A palletizing arm's wrist needs a frame between its tilt joint and its vertical tool joint, 400 a year, in dusty plants. From the tilt gearbox's face on its axis (x out, y up, z right), that gearbox offers a 140 mm rim, nine M10 threads on radius 41 and room for pins, with its motor opposite at z = -45; the tool gearbox hangs at x = 280, y = -190 (210 mm spigot, 12 M8 holes on radius 114), and its motor stands at z = -100.5, y = -75, both motors with 110 mm pilots and M8 on radius 65. It passes 3,060 N m, swings from -130° to 35° between 30 mm buffers on radius 124, and holds a cable union on the tool axis (M6 at ±52), the seal round the tool gearbox's 65 mm cable tube, an M8 cable post at (234, -75, 32), a cable clamp at (200, -92, 102) and zeroing pieces at (-110, 0, 0) and (147, -190, 0).

Weight at the wrist loads every joint behind it, so the frame is cast aluminium, A356, with a cored web and gear room. It is hardened to T6 before machining. The tilt gearbox's M10 screws press on it through hardened 20 mm washers, with 50 kN over 219 mm², or 230 MPa. Under a screw such an alloy bears about 1.2 times its tensile strength: 190 MPa as cast, which is too little, and 275 MPa in T6.

The tilt joint is the hard place. Nine M10 screws at about 50 kN each hold 9 x 50 x 0.15 x 0.041 = 2.8 kN m by friction, less than the 3.06 kN m peak. Four 10 mm pins on radius 62 make up for it. If they carried everything, each would take 12.3 kN over 26 mm of frame, or 47 MPa. Their holes are reamed through into the gearbox and the motor then covers them.

The tool gearbox's screws bite 24 mm deep, because the metal is soft. One curved rib, 22 mm wide, meets a buffer with either end, and a bridge in the hollow web backs it. Both gearboxes and motors sit in bored seats, so the gears keep their centres.

CAD program (build123d, mm):

```python
"""Wrist frame."""

import functools
import math
from collections import namedtuple
from types import SimpleNamespace as Sizes
from build123d import *

WRIST_OUT = 280
WRIST_DROP = 250
ZEROS = {"A1": -90, "A2": -130, "A3": 120, "A5": 0, "A6": 0}  # where each axis is zeroed
DRAFT = 2  # on all castings
CUT = Mode.SUBTRACT
PITCH = {3: 0.5, 4: 0.7, 5: 0.8, 6: 1, 8: 1.25, 10: 1.5, 12: 1.75, 16: 2, 20: 2.5, 24: 3}
CLEAR = {3: 3.4, 4: 4.5, 5: 5.5, 6: 6.6, 8: 9, 10: 11, 12: 13.5, 16: 17.5, 20: 22, 24: 25}


def polar(r, angle, about=(0, 0)):
    return (about[0] + r * math.cos(math.radians(angle)), about[1] + r * math.sin(math.radians(angle)))


def ring(r, count, start=0, about=(0, 0)):
    return [polar(r, start + 360 * k / count, about) for k in range(count)]


def oblong(x0, x1, y0, y1, r=0):
    return [(x0, y0, r), (x1, y0, r), (x1, y1, r), (x0, y1, r)]


def sector(r0, r1, a0, a1, about=(0, 0)):
    return [(*polar(r, angle, about), 5) for r, angle in ((r0, a0), (r1, a0), (r1, a1), (r0, a1))]


def curved_strip(r0, r1, a0, a1):
    """A sector whose long sides follow the circle."""
    half = abs(a1 - a0) / 2 - 4
    inner, outer = ((*polar(r / math.cos(math.radians(half)), (a0 + a1) / 2), r) for r in (r0, r1))
    start_in, start_out, end_out, end_in = sector(r0, r1, a0, a1)
    return [start_in, start_out, outer, end_out, end_in, inner]


def up(z, at=(0, 0)):
    """A face at height z that looks along +Z."""
    return Plane((*at, z), (1, 0, 0), (0, 0, 1))


def down(z, at=(0, 0)):
    """A face at height z that looks along -Z; its y runs against the piece's."""
    return Plane((*at, z), (1, 0, 0), (0, 0, -1))


def outline(points, at=Plane.XY):
    """A closed sketch through (x, y) or (x, y, corner radius)."""
    if sum(p[0] * q[1] - p[1] * q[0] for p, q in zip(points, [*points[1:], points[0]])) < 0:
        points = points[::-1]
    spots, corners = [Vector(*p[:2]) for p in points], []
    for k, p in enumerate(spots):
        r = points[k][2] if len(points[k]) > 2 else 0
        a, b = (spots[k - 1] - p).normalized(), (spots[(k + 1) % len(spots)] - p).normalized()
        half = math.radians(a.get_angle(b)) / 2
        leg = r / math.tan(half)
        corners.append((p + a * leg, p + (a + b).normalized() * (r / math.sin(half) - r), p + b * leg) if r else (p,))
    edges = []
    for corner, after in zip(corners, corners[1:] + corners[:1]):
        if len(corner) == 3:
            edges.append(Edge.make_three_point_arc(*corner))
        if (after[0] - corner[-1]).length > 1e-6:
            edges.append(Edge.make_line(corner[-1], after[0]))
    return at * Face(Wire(edges))


def disc(d, at=Plane.XY, spot=(0, 0)):
    return at * Face(Wire.make_circle(d / 2, Plane((*spot, 0))))


def turned(profile, at=Plane.XY, mode=Mode.ADD):
    """Revolves (radius, height) about the normal of at."""
    return revolve(outline(profile, Plane(at.origin, at.x_dir, -at.y_dir)), Axis(at.origin, at.z_dir), mode=mode)


def raised(sketch, at, height, mode=Mode.ADD):
    """Extrudes an outline's points, or a diameter, from the face at."""
    return extrude(outline(sketch, at) if isinstance(sketch, list) else disc(sketch, at), height, dir=at.z_dir, mode=mode)


def lug(sketch, at, height, edge=0, draft=DRAFT):
    """A cast boss, pad or print: it narrows from the face at, and its far edge is rounded."""
    with BuildPart() as boss:
        extrude(outline(sketch) if isinstance(sketch, list) else disc(sketch), height, taper=draft)
        if edge:
            fillet(boss.faces().sort_by(Axis.Z)[-1].edges(), edge)
    return at.location * boss.part


def parted(sketch, z0, mid, z1, edge=0, at=(0, 0)):
    """A cast form that is drafted both ways from the parting at mid."""
    with BuildPart() as form:
        mid += 0.2
        add(lug(sketch, up(mid, at), z1 - mid, edge))
        add(lug(sketch, up(mid, at), mid - z0, edge).mirror(up(mid)))
    return form.part


def section(x, y0, y1, z0, z1, r0, r1, crown, slant, mid):
    """A casting's outline across X: y0 to y1 wide at the parting, z0 to z1 thick, corners r0 and r1, faces crowned."""
    edges, half = [], (y1 - y0) / 2
    for z, r, ya, yb in ((z1, r1, y1, y0), (z0, r0, y0, y1)):
        way, inward, high = math.copysign(1, z - mid), math.copysign(1, yb - ya), abs(z - mid)
        lean, rise = min(math.tan(math.radians(DRAFT)) * high * slant, 0.6 * half), crown * half
        side, across = 0.9 * math.tanh(1.2 * r / (high - rise)), 0.85 * math.tanh(1.3 * r * slant / (half - lean))
        peak, flanks = Vector(x, (ya + yb) / 2, z + 0.3 * way * rise), []
        for y, toward in ((ya, inward), (yb, -inward)):
            foot, corner = Vector(x, y, mid), Vector(x, y + toward * lean, z - way * rise)
            below, beside = (foot - corner) * side, (peak - corner) * across
            flanks.append([foot, corner + below, corner + below * 0.35, corner + beside * 0.35, corner + beside])
        edges.append(Edge.make_bspline([*flanks[0], peak, *flanks[1][::-1]], [0, 0, 0, *range(9), 8, 8, 8], 3))
    return Face(Wire(edges))


def even(rows, count=36):
    """Rows at even steps, on curves that pass through the given ones and never overshoot them."""
    steps = [math.hypot(b[0] - a[0], max(abs(v - u) for u, v in zip(a[1:5], b[1:5]))) for a, b in zip(rows, rows[1:])]
    rates = [[(v - u) / h for u, v in zip(a, b)] for a, b, h in zip(rows, rows[1:], steps)]
    inner = ([2 * p * q / (p + q) if p * q > 0 else 0 for p, q in zip(a, b)] for a, b in zip(rates, rates[1:]))
    slopes, out = [rates[0], *inner, rates[-1]], []
    for i in range(count):
        s, k = i * sum(steps) / (count - 1), 0
        while k < len(steps) - 1 and s > steps[k]:
            s, k = s - steps[k], k + 1
        t, h = s / steps[k], steps[k]
        out.append([(1 + 2 * t) * (1 - t) ** 2 * a + t * (1 - t) ** 2 * h * p + t * t * (3 - 2 * t) * b + t * t * (t - 1) * h * q
                    for a, b, p, q in zip(rows[k], rows[k + 1], slopes[k], slopes[k + 1])])
    return out


def barrel(row, way, z1=None):
    """Rows that close a link round the joint at this row; its upper face may fall to z1 at the tip."""
    x, y0, y1, low, high, r0, r1, crown = row
    y, r, rows = (y0 + y1) / 2, (y1 - y0) / 2, []
    for angle in (78, 66, 54, 42, 32, 23, 14, 6):
        dx, dy = polar(r, angle)
        drop0, drop1 = (c * max(1 - math.sqrt((r - dx) / c), 0) ** 2 for c in (r0, r1))
        top = high + ((z1 or high) - high) * (dx / r)
        rows.append((x + way * dx, y - dy, y + dy, low + drop0, top - drop1, r0 - drop0, r1 - drop1, crown, r / dy))
    return rows[::way]


def lofted(rows, mid, spans=7):
    """Lofts a casting's body, span by span. rows: (x, y from, y to, z from, z to, lower corner, upper corner, crown)."""
    cuts = [section(*row, mid) for row in even([(*row, 1)[:9] for row in rows], 6 * spans + 1)]
    lengths = [loft(cuts[k:k + 7], mode=Mode.PRIVATE) for k in range(0, 6 * spans, 6)]
    add(Solid(Shell([cuts[0], *(face for length in lengths for face in length.faces().filter_by(GeomType.BSPLINE)), cuts[-1]])))


Holes = namedtuple("Holes", "name face spots d depth kind sink pitch", defaults=("drill", None, None))
Seat = namedtuple("Seat", "name face d high bare lead span", defaults=(0, 0, 0))
CENTRE = [(0, 0)]
LEAD_IN = 0.8
SEAT_PLAY = 0.02
PILOT_DEPTH = 6
CORD = 3  # O-rings
SQUEEZED = 0.8  # what is left of a cord's or a gasket's thickness; they are drawn free


def hole_profile(holes):
    r, depth = holes.d / 2, holes.depth
    if holes.kind == "tap":
        pitch = holes.pitch or PITCH[holes.d]
        core, floor = r - pitch / 2, depth + 2 * pitch
        end = [(r, -depth), (core, -depth), (core, -floor), (0, -floor - 0.6 * core)]
    else:
        end = [(r, -depth), (0, -depth - 0.6 * r * (holes.kind in ("blind", "dowel")))]
    mouth = [(holes.sink[0] / 2, 0), (holes.sink[0] / 2, -holes.sink[1]), (r, -holes.sink[1])] if holes.sink else [(r, 0)]
    return [(0, 0), *mouth, *end]


def cutters(feature):
    if isinstance(feature, Holes):
        tool = turned(hole_profile(feature), mode=Mode.PRIVATE)
        return [feature.face.location * Pos(*spot) * tool for spot in feature.spots]
    r, lead, span = feature.d / 2, feature.lead, feature.span / 2
    if lead:
        return [turned([(0, 0), (r, 0), (r, lead - LEAD_IN), (r + LEAD_IN, lead), (0, lead)], feature.face, Mode.PRIVATE)]
    return [raised(oblong(-r - span, r + span, -r, r, r) if span else feature.d, feature.face, feature.high, Mode.PRIVATE)]


def machine(*features):
    """Cuts seats and patterns of holes into the piece that is being built."""
    add([tool for feature in features for tool in cutters(feature)], mode=CUT)


GEARS = {
    "A1": Sizes(case_r=205, flange_r=243, flange=(47, 75), carrier_r=190, bore_r=58, hub=30, bearing=24, disc=24, length=130,
                pins=60, pin_r=185, pin_d=12, throw=2.2, module=2.5, sun=63, planet=36, shift=0, width=16, crank=(30, 55),
                case_bolts=(20, 225, 16), carrier_bolts=(16, 100, 16), rated=4900),
    "A2": Sizes(case_r=160, flange_r=185, flange=(40, 68), carrier_r=146, bore_r=30, hub=22, bearing=20, disc=22.8, length=112,
                pins=40, pin_r=130, pin_d=12, throw=2.4, module=2, sun=12, planet=60, shift=0.3, width=14, crank=(30, 55),
                case_bolts=(24, 173, 12), carrier_bolts=(24, 135, 12), rated=5400),
    "A3": Sizes(case_r=134, flange_r=160, flange=(36, 60), carrier_r=118, bore_r=21, hub=22, bearing=18, disc=21.5, length=105,
                pins=40, pin_r=110, pin_d=10, throw=2, module=2, sun=11, planet=49, shift=0.4, width=12, crank=(25, 47),
                case_bolts=(16, 147, 12), carrier_bolts=(18, 92, 12), rated=4900),
    "A5": Sizes(case_r=84, flange_r=102, flange=(26, 44), carrier_r=70, bore_r=14, hub=18, bearing=12, disc=12, length=70,
                pins=40, pin_r=67, pin_d=6, throw=1.2, module=1.25, sun=13, planet=41, shift=0.3, width=10, crank=(15, 30),
                case_bolts=(12, 93, 8), carrier_bolts=(9, 41, 10), rated=1225),
    "A6": Sizes(case_r=105, flange_r=123, flange=(22, 38), carrier_r=92, bore_r=33.5, hub=16, bearing=12, disc=13, length=70,
                pins=52, pin_r=90, pin_d=6, throw=1.2, module=1.5, sun=56, planet=28, shift=0, width=10, crank=(15, 30),
                case_bolts=(12, 114, 8), carrier_bolts=(12, 62, 8), rated=980),
}
MOTORS = {
    "Large": Sizes(side=192, corner=120, flange=16, body=222, cap=(150, 270), pilot=(180, 4), bolt_r=107.5, bolt=12, screw=35,
                   shaft=(32, 50), key=(10, 3, 32), tip=8, sleeve=50, seal=(50, 68, 8), bearing=(40, 80, 18), stator=(104, 164, 44, 160),
                   brake=(124, 38), sockets=((-22, 152), (22, 194)), plug=40, o_ring=(175, 2.5), kg=28,
                   name="AC servo motor 400 V 5.7 kW, 36 Nm and 22.5 A at standstill, flange FF215, with 24 V brake and resolver"),
    "Small": Sizes(side=126, corner=78, flange=12, body=186, cap=(96, 222), pilot=(110, 3.5), bolt_r=65, bolt=8, screw=25,
                   shaft=(19, 30), key=(6, 2.5, 16), tip=6, sleeve=35, seal=(35, 52, 7), bearing=(25, 52, 15), stator=(60, 102, 38, 126),
                   brake=(80, 30), sockets=((-15, 120), (15, 162)), plug=23, o_ring=(104, 3), kg=11,
                   name="AC servo motor 400 V 2.3 kW, 11 Nm and 7.5 A at standstill, flange FF130, with 24 V brake and resolver"),
}
MOTOR_OF = {"A1": "Large", "A2": "Large", "A3": "Large", "A5": "Small", "A6": "Small"}
SPURS = {
    "A1": Sizes(module=2.5, pinion=20, wheel=112, z=(168, 190), tube=(100, 110, 236), shoulder=162, bearing=(110, 140, 16), ring=(107, 118, 1.5),
                seal=(110, 130, 12), o_ring=(111, 3)),
    "A6": Sizes(module=1.5, pinion=32, wheel=102, z=(97, 113), tube=(60, 65, 148), shoulder=99, bearing=(65, 80, 7), ring=(63, 70, 1),
                seal=(65, 80, 8), o_ring=(63, 2.5)),
}
CASE_SCREW_L = {"A1": 55, "A2": 50, "A3": 55, "A5": 40, "A6": 40}  # at least 1.7 diameters of thread in iron, 2.5 in aluminium


def bolt_ring(bolts):
    count, radius, _ = bolts
    return ring(radius, count, 180 / count)


def case_taps(axis, face):
    bolts, (f0, f1) = GEARS[axis].case_bolts, GEARS[axis].flange
    return Holes(f"{axis} case screws", face, bolt_ring(bolts), bolts[2], CASE_SCREW_L[axis] - (f1 - f0) + 4, "tap")


def carrier_holes(axis, face, depth, sink=None):
    bolts = GEARS[axis].carrier_bolts
    return Holes(f"{axis} carrier screws", face, bolt_ring(bolts), CLEAR[bolts[2]], depth, "drill", sink)


def motor_taps(axis, face):
    motor = MOTORS[MOTOR_OF[axis]]
    return Holes(f"{axis} motor screws", face, ring(motor.bolt_r, 4, 45), motor.bolt, motor.screw - motor.flange + 3, "tap")


def motor_seats(axis, face, bore, wall, sealed=True):
    """The motor's pilot bore, the seat of the input seal and the way for the pinion."""
    motor = MOTORS[MOTOR_OF[axis]]
    seal = motor.seal[2] + 3 if sealed else 0
    return [Seat(f"{axis} motor pilot", face.offset(-PILOT_DEPTH), motor.pilot[0] + SEAT_PLAY, PILOT_DEPTH, lead=PILOT_DEPTH),
            *[Seat(f"{axis} input seal", face.offset(-PILOT_DEPTH - seal), motor.seal[1], seal, lead=seal)] * sealed,
            Seat(f"{axis} pinion way", face.offset(-wall), bore, wall - PILOT_DEPTH - seal)]


FACE_RINGS = {"A2": 66, "A5": 46}  # bores of the O-rings that keep the oil off the carriers' screw holes


def face_ring_seat(axis, face):
    return Seat(f"{axis} face O-ring", face.offset(-SQUEEZED * CORD), FACE_RINGS[axis] + 2 * CORD, SQUEEZED * CORD)


def oil_port(face, depth):
    return Holes("oil port M16x1.5", face, CENTRE, 16, depth, "tap through", pitch=1.5)


def radial(about, r, angle, z):
    """A face that looks outward from a joint's hub."""
    return Plane((*polar(r, angle, about), z), (0, 0, 1), (*polar(1, angle), 0))


def upright(y, at=(0, 0), way=1):
    """A level face of a piece that is drawn from the side; at is (x, z)."""
    return Plane((at[0], y, at[1]), (1, 0, 0), (0, way, 0))


def spun(face, angle):
    return Plane(face.location * Rot(0, 0, angle))


CLAMP = Sizes(length=112, width=30, half=28, screws=[(-47, 0), (47, 0)], bores=[(-13, 47), (25, 16)])


def clamp_pad(face, rise, less=0):
    return lug(oblong(less - 62, 62 - less, less - 20, 20 - less, 14), face.offset(-rise), rise + 2, 1)


def clamp_seat(face, less=0):
    return [Seat("clamp pad", face, 44 - 2 * less, 3, span=100 - 3 * less), Holes("clamp screws", face, CLAMP.screws, 8, 16, "tap")]


GAUGE = Sizes(t=16, screws=[(-14, 0), (14, 0)], high=44, low=14, proud=6, gap=1, nose=18)
GAUGE_OFF = GAUGE.proud + GAUGE.gap + GAUGE.nose + GAUGE.t / 2  # from the face that bears the notch pin to the middle of the holder
NOTCH_D, NOTCH_L = 8, 18


def gauge_pad(face, rise):
    """The holder's pad; the face's y looks at the joint's axis."""
    return lug(oblong(-22, 22, -11, 11, 8), face.offset(-rise), rise + 2, 1)


def gauge_seat(face):
    return [Seat("gauge holder", face, 24, 3, span=26), Holes("gauge holder", face, GAUGE.screws, 6, 14, "tap")]


def notch_hole(face):
    return Holes("notch pin", face.offset(2), CENTRE, NOTCH_D, NOTCH_L - GAUGE.proud + 3, "dowel")


STOCK = 3  # left on the castings' machined faces
TOOLING_D = 8.5  # holes by which a casting is screwed to the machine's table; they stay in it
WRIST_HUB_R = 110
FLANGE_R, FLANGE_T = 100, 22
A6_FACE = FLANGE_T - WRIST_DROP  # the A6 carrier's face
DRUM = (WRIST_OUT, 0)
DRUM_R = 128
DRUM_Y = A6_FACE + GEARS["A6"].flange[1]
DECK_Y = -75
A6_OFFSET = SPURS["A6"].module * (SPURS["A6"].pinion + SPURS["A6"].wheel) / 2
A5_MOTOR = spun(down(-45), -60)
A6_MOTOR = upright(DECK_Y, (WRIST_OUT, -A6_OFFSET))
WRIST_ROWS = [
    *barrel((0, -WRIST_HUB_R, WRIST_HUB_R, -56, 9, 12, 3, 0.005), -1),
    (0, -118, WRIST_HUB_R, -56, 9, 12, 3, 0.005),
    (60, -150, 92, -58, 9, 12, 3, 0.005),
    (115, -172, 24, -72, 9, 14, 3, 0.005),
    (175, -182, -56, -102, 9, 14, 3, 0.005),
    (250, -182, -100, -140, 9, 14, 3, 0.005),
]
WRIST_CLAMP = spun(upright(-92, (200, 102)), 158)
A5_NOTCH = radial((0, 0), WRIST_HUB_R, 180 + ZEROS["A5"], 0)
A6_GAUGE = spun(upright(DRUM_Y, (WRIST_OUT - FLANGE_R - GAUGE_OFF, 0), -1), -90)
UNION_TAPS = Holes("rotary union", upright(DECK_Y, DRUM), [(-52, 0), (52, 0)], 6, 15, "tap")
POST_TAP = Holes("cable post", upright(DECK_Y, (WRIST_OUT - 46, 32)), CENTRE, 8, 18, "tap")
WRIST_CARRIER = carrier_holes("A5", down(-40), 40, (21, 13))
WRIST_OIL = [oil_port(Plane((WRIST_OUT + dx, -134, dz), (0, 1, 0), (dx, 0, dz)), 36) for dx, dz in (polar(132, 55), polar(132, -30))]
WRIST_TOOLING = Holes("tooling holes", up(10), ring(97, 6, 10), TOOLING_D, 76)
WRIST_JACKS = Holes("jacking holes", upright(-96, DRUM), [polar(114, angle) for angle in (15, -15, -75, -165)], 6.5, 74)
WRIST_PIN = (10, 40)
WRIST_DOWELS = Holes("A5 carrier pins", A5_MOTOR, ring(62, 4, 25), WRIST_PIN[0], -A5_MOTOR.origin.Z, "ream")
WRIST_RIGHT = [Seat("A5 rim", up(6), 176, 4), Seat("A5 carrier", up(0), 2 * GEARS["A5"].carrier_r + SEAT_PLAY, 6, lead=6), face_ring_seat("A5", up(0))]
WRIST_LEFT = [Seat("A5 motor", A5_MOTOR, 164, 20), *motor_seats("A5", A5_MOTOR, 40, 46), motor_taps("A5", A5_MOTOR), WRIST_CARRIER, WRIST_DOWELS]
WRIST_UNDER = [
    Seat("A6 flange", upright(DRUM_Y, DRUM, -1), 2 * DRUM_R + 6, STOCK, bare=200),
    Seat("A6 case", upright(DRUM_Y + 33, DRUM, -1), 2 * GEARS["A6"].case_r + SEAT_PLAY, 33, bare=200, lead=33), case_taps("A6", upright(DRUM_Y, DRUM, -1)),
    *gauge_seat(A6_GAUGE),
]
WRIST_TOP = [
    Seat("deck", spun(upright(DECK_Y, (WRIST_OUT, -58)), 90), 150, STOCK, span=190),
    *motor_seats("A6", A6_MOTOR, 58, 68, sealed=False), motor_taps("A6", A6_MOTOR),
    Seat("tube seal", upright(DECK_Y - 20, DRUM), 80, 20, lead=20), Seat("tube way", upright(-112, DRUM), 68, 17),
    *clamp_seat(WRIST_CLAMP), UNION_TAPS, POST_TAP, notch_hole(A5_NOTCH),
]


@functools.cache
def wrist_form():
    with BuildPart() as form:
        lofted(WRIST_ROWS, 0)
        turned([(0, DRUM_Y - STOCK), (DRUM_R, DRUM_Y - STOCK), (DRUM_R, -96, 10), (0, -96)], spun(upright(0, DRUM), 90))
        add(parted(oblong(WRIST_OUT - 72, WRIST_OUT + 72, -178, DECK_Y + STOCK, 18), -168, 0, 54, 9))  # motor boss
        raised(oblong(WRIST_OUT - 62, WRIST_OUT + 62, -110, DECK_Y + STOCK - 1, 4), up(-162), 150)
        add(lug(curved_strip(106, 128, -82, -8), up(2), 36, 3))  # its ends meet the A5 buffers
        add(clamp_pad(WRIST_CLAMP, 26))
        add(gauge_pad(A6_GAUGE, 22))
    return form.part


@functools.cache
def wrist_cores():
    """The gear room with its bay under the motor, and the hollow of the web"""
    web = [(108, -150, 8, -48, 40, 10, 4, 0.005), (140, -158, -42, -62, 40, 10, 4, 0.005), (178, -162, -80, -82, 40, 10, 4, 0.005),
           (216, -162, -104, -102, 40, 10, 4, 0.005)]
    with BuildPart() as gear_room:
        turned([(0, -240), (102, -240), (102, -128, 8), (86, -108, 6), (0, -108)], upright(0, DRUM))
        raised(oblong(-54, 54, 60, 150, 14), upright(-152, DRUM), 46)
    with BuildPart() as hollow:
        lofted(web, 0, 2)
        raised(2 * DRUM_R + 4, upright(-200, DRUM), 200, CUT)
        raised(oblong(90, 170, -74, 30, 6), up(-16), 66, CUT)  # a bridge under the stop rib
    return [gear_room.part, hollow.part]


with BuildPart() as wrist:
    add(wrist_form())
    add(wrist_cores(), mode=CUT)
    machine(*WRIST_RIGHT, *WRIST_LEFT, *WRIST_UNDER, *WRIST_TOP, *WRIST_OIL, WRIST_TOOLING)
    machine(WRIST_JACKS)

result = wrist.part
```
